Two of these wheels drive and steer a 7.3 kg robotic mower on grass. Positions are measured along the axle from the outer end of the driver, positive away from the mower.

- The axle runs 103 mm above the lawn.
- Driver: a steel hexagon 17 mm across flats, from -14 to 0 mm. An M4 screw with a 12 mm washer holds the wheel on the shaft behind it.
- Inboard, a seal housing ends at -18.5 mm. Outboard, the bumper can come in to +17 mm, and to +13 mm at the tread's outer edge.
- A decorative trim, 2.5 mm thick and 88 mm in radius, is welded to the outer face. It has six pegs of 2.4 x 1.8 mm on a 37 mm radius, and six on 85.5 mm, turned by 30°.
- Load: 25 N standing, 5 N m peak torque.
- It must grip wet turf on a 30% slope and not collect clippings on its outer side.
- We need 80,000 a year.

At 5 N m the tread pushes with 5 / 0.103 = 49 N, so grip matters more than strength. The rim has a 99 mm radius, and lugs bring it to 103. There are 16 in each of two rows, staggered by half a pitch, so one meets the turf every 11°. The mould parts between the rows, and each row draws its own way.

Glass-filled polypropylene is stiff enough and indifferent to water. The outer face is a closed, stepped dish with six raised spokes, so clippings find no opening. The back is hollow, with 4 mm walls and six 2 mm ribs from hub to rim.

The hub has a hexagonal seat for the driver and a 4 mm web with a 4.5 mm hole, which the screw clamps. Twelve small holes place the trim for welding, inside a raised edge at the rim. The wheel runs from -16 to +14 mm, at the tread to +11, clear of seal housing and bumper.

CAD program (build123d, mm):

```python
"""Drive wheel. The axle is z, and the outer face looks up. z = 0 is the wheel's inner edge; the driver's outer end, from which the brief measures, is at z = 16."""

import math
from build123d import *

def box(x0, x1, y0, y1, radius=0):
    return [(x0, y0, radius), (x1, y0, radius), (x1, y1, radius), (x0, y1, radius)]


def polar(radius, count, start=0):
    return [(radius * math.cos(a := math.radians(start + 360 * k / count)), radius * math.sin(a)) for k in range(count)]


def lean_of(degrees):
    return math.tan(math.radians(degrees))


AXLE_Z = 103
M4_HOLE = 4.5
WHEEL_WIDTH = 30
TYRE_R = 99
LUGS = 16
LUG_LENGTH = 12
DISH_R, DISH_Z, FACE_Z, DISH_STEP, DISH_STEP_Z, NAVE_R, NAVE_Z = 80.5, 11, 28, 6, 17, 40, 20
SPOKES, SPOKE_WIDTH, SPOKE_NOSE_R, SPOKE_DRAFT = 6, 24, 31, 10
TRIM_R = 88
TRIM_PEG = 2.4
TRIM_PEG_LENGTH = 1.8
TRIM_PEGS = polar(37, SPOKES) + polar(85.5, SPOKES, 30)
DRIVER_AF = 17
WEB_Z = 16
WEB_T = 4
WHEEL_WALL = 4
WHEEL_HUB_R = 12.6


def rounded_corners(corners, grow):
    """Start, middle and end of the round at each corner (u, v) or (u, v, radius) of an outline that is grown all round."""
    corners = [(*c, 0)[:3] for c in corners]
    points = [Vector(*c[:2]) for c in corners]
    turn = math.copysign(1, sum(a.cross(b).Z for a, b in zip(points, points[1:] + points[:1])))
    ends = []
    for k, (p, corner) in enumerate(zip(points, corners)):
        a, b = (p - points[k - 1]).normalized(), (points[(k + 1) % len(points)] - p).normalized()
        bend = math.atan2(a.cross(b).Z, a.dot(b))
        p += (a + b).cross(Vector(0, 0, turn)) * grow / (1 + a.dot(b))
        radius = max(corner[2] + grow * math.copysign(1, bend * turn), 0.5) if corner[2] else 0
        leg = radius * math.tan(abs(bend) / 2)
        ends.append((p - a * leg, p + (b - a).normalized() * radius * (1 / math.cos(bend / 2) - 1), p + b * leg) if radius else (p, p, p))
    return ends


def outline(corners, grow=0):
    """A face inside corners (u, v) or (u, v, radius), grown all round."""
    ends = rounded_corners(corners, grow)
    edges = []
    for (a, m, b), (c, _, _) in zip(ends, ends[1:] + ends[:1]):
        edges += [Edge.make_three_point_arc(a, m, b), Edge.make_line(b, c)] if a != b else [Edge.make_line(b, c)]
    face = Face(Wire(edges))
    return face if face.normal_at().Z > 0 else -face


def drafted(corners, z0, z1, grow=0, draft=1, plane=Plane.XY):
    """A block on an outline at z0 that narrows toward z1 by the draft."""
    wires = [plane.offset(z) * outline(corners, grow - abs(z - z0) * lean_of(draft)).outer_wire() for z in (z0, z1)]
    return Solid.make_loft(wires, ruled=True)


def pin(spot, tip, root, d, draft=1, plane=Plane.XY):
    """A boss, or the room of a core pin: d across at its tip, and wider toward its root."""
    base = Plane(plane.from_local_coords((*spot[:2], tip)), x_dir=plane.x_dir, z_dir=plane.z_dir * math.copysign(1, root - tip))
    length = abs(root - tip)
    return Solid.make_cone(d / 2, d / 2 + length * lean_of(draft), length, base) if draft else Solid.make_cylinder(d / 2, length, base)


def turned(profile):
    """A solid of revolution about z from corners (r, z) or (r, z, radius)."""
    return Solid.revolve(Plane.XZ * outline(profile), 360, Axis.Z)


def spoke(inset):
    half = SPOKE_WIDTH / 2 - inset
    return [(SPOKE_NOSE_R + inset, -half, half - 0.1), (TYRE_R - 8, -half), (TYRE_R - 8, half), (SPOKE_NOSE_R + inset, half, half - 0.1)]


def wheel_form(inset):
    """The wheel's face as a solid: rim, stepped dish, nave and spokes."""
    tyre, face, floor, step, dish = TYRE_R - inset, FACE_Z - inset, DISH_Z - inset, DISH_STEP_Z - inset, DISH_R + inset
    tread = [(tyre - 0.2, 0), (tyre, LUG_LENGTH), (tyre - 0.3, FACE_Z - 1, 3), (TRIM_R + 0.3, WHEEL_WIDTH), (TRIM_R + 0.2, face)]
    rim = [(tyre, -inset), (tyre - 0.5, face - 0.5)] if inset else tread
    nave = [(NAVE_R + 2 - inset, floor), (NAVE_R - inset, NAVE_Z - inset), (0, NAVE_Z - inset)]
    with BuildPart() as form:
        add(turned([(0, -inset), *rim, (dish, face), (dish - 1.5, step), (dish - 1.5 - DISH_STEP, step), (dish - 2.5 - DISH_STEP, floor), *nave]))
        add([drafted(spoke(inset), face, floor - 1, 0, -SPOKE_DRAFT).rotate(Axis.Z, 360 * k / SPOKES) for k in range(SPOKES)])
    return form.part


with BuildPart() as ribs:
    add([drafted(box(WHEEL_HUB_R - 2, TYRE_R, -1, 1), 1, FACE_Z, 0, -0.5).rotate(Axis.Z, 360 * (k + 0.5) / SPOKES) for k in range(SPOKES)])
    add(wheel_form(WHEEL_WALL / 2), mode=Mode.INTERSECT)
with BuildPart() as wheel:
    add(wheel_form(0))
    lug = [(TYRE_R - 1.5, -2.2), (AXLE_Z, -1.3), (AXLE_Z, 1.3), (TYRE_R - 1.5, 2.2)]
    rows = [drafted(lug, LUG_LENGTH, end, 0, 0.5) for end in (2 * LUG_LENGTH, 0.5)]
    add([rows[k % 2].rotate(Axis.Z, 180 * k / LUGS) for k in range(2 * LUGS)])
    add(wheel_form(WHEEL_WALL), mode=Mode.SUBTRACT)
    add([ribs.part, pin((0, 0), 0.5, NAVE_Z - 2, 2 * WHEEL_HUB_R - 0.3), pin((0, 0), WEB_Z + WEB_T + 4, NAVE_Z - 2, DRIVER_AF + 3.4)])
    with BuildSketch(Plane.XY.offset(WEB_Z)):  # the driver's seat
        RegularPolygon(DRIVER_AF / 2 + 0.02, 6, major_radius=False, rotation=30)
    extrude(amount=-WEB_Z, taper=-0.5, mode=Mode.SUBTRACT)
    add([pin((0, 0), WEB_Z + WEB_T, FACE_Z, DRIVER_AF), pin((0, 0), WEB_Z - 1, FACE_Z, M4_HOLE)], mode=Mode.SUBTRACT)
    add([pin(spot, FACE_Z - TRIM_PEG_LENGTH - 0.3, FACE_Z + 1, TRIM_PEG + 0.2, 0.5) for spot in TRIM_PEGS], mode=Mode.SUBTRACT)

result = wheel.part
```
